A robotic mower's battery pack lies in a shallow cradle on the housing floor. This part must keep it down over rough ground and in a fall, and come off quickly when the pack is replaced.

- Pack: 95 across the mower, 70 along it, 0.55 kg, with a flat top.
- A foam pad, 36 × 70 and 3 thick, lies on the pack and should be squeezed to 2.
- Two posts, 9 across, stand 55 each side of the pack's middle. Their tops are 2 above the pack, with 3.3 pilot holes 11.5 deep.
- Load: shocks of 10 g, so 54 N upward in the middle.
- Dry, up to 60 °C.
- Quantity: 30,000 a year.

Stiffness settles this bridge. It spans 110 between the posts, and if it gives by more than the pad's 1 mm squeeze, the pack rattles. A flat plate 40 wide and 3 thick would bend by about 3.3 mm under 54 N. Four ribs along it, 10 high overall, cut that to about 0.2 mm, with a stress near 7 MPa.

PP-GF30 is stiff enough, does not conduct beside the battery, and moulds with the ribs in place. The underside is flat and lies directly on the posts, so their height alone sets the pad's squeeze.

The plate is 124 long, 7 past each screw. Two 4.6 holes take 4.2 thread-forming screws. The inner ribs stand 15 apart, which leaves room for the screw heads between them, and the ribs run on past the screws so that the bridge is not weak at its ends. The mould opens straight, parted at the underside.

The model, in CadQuery:

```python
"""Battery holder. A ribbed bridge that presses the pack into its cradle.

The origin lies on the ground under the pack's middle, 128.5 below the bridge's underside; x runs along the mower, y across it.
"""

import cadquery as cq

WALL, TUB_WALL = 3, 3.5
DRAFT = 0.7  # degrees, on the plate's edges and the ribs
CLEAR = 4.6
FLOOR_Z = 83
BILGE_Z = FLOOR_Z + TUB_WALL
BATTERY_SIZE = (70, 95, 40)
HOLDER_Z, HOLDER_W, HOLDER_SCREW_Y = BILGE_Z + BATTERY_SIZE[2] + 2, 40, 55

end = HOLDER_SCREW_Y + 7

outline = cq.Sketch().rect(HOLDER_W, 2 * end).vertices().fillet(3).reset()
plate = cq.Workplane("XY", origin=(0, 0, HOLDER_Z)).placeSketch(outline).extrude(WALL, taper=DRAFT)

ribs = (
    cq.Workplane("XY", origin=(0, 0, HOLDER_Z + 1))
    .pushPoints([(x, 0) for x in (1.5 - HOLDER_W / 2, -7.5, 7.5, HOLDER_W / 2 - 1.5)])
    .rect(2.4, 2 * (end - 3))
    .extrude(9, taper=DRAFT)
)

screw_holes = (
    cq.Workplane("XY", origin=(0, 0, HOLDER_Z))
    .pushPoints([(0, -HOLDER_SCREW_Y), (0, HOLDER_SCREW_Y)])
    .circle(CLEAR / 2)
    .extrude(WALL)
)

result = plate.union(ribs).cut(screw_holes)
```
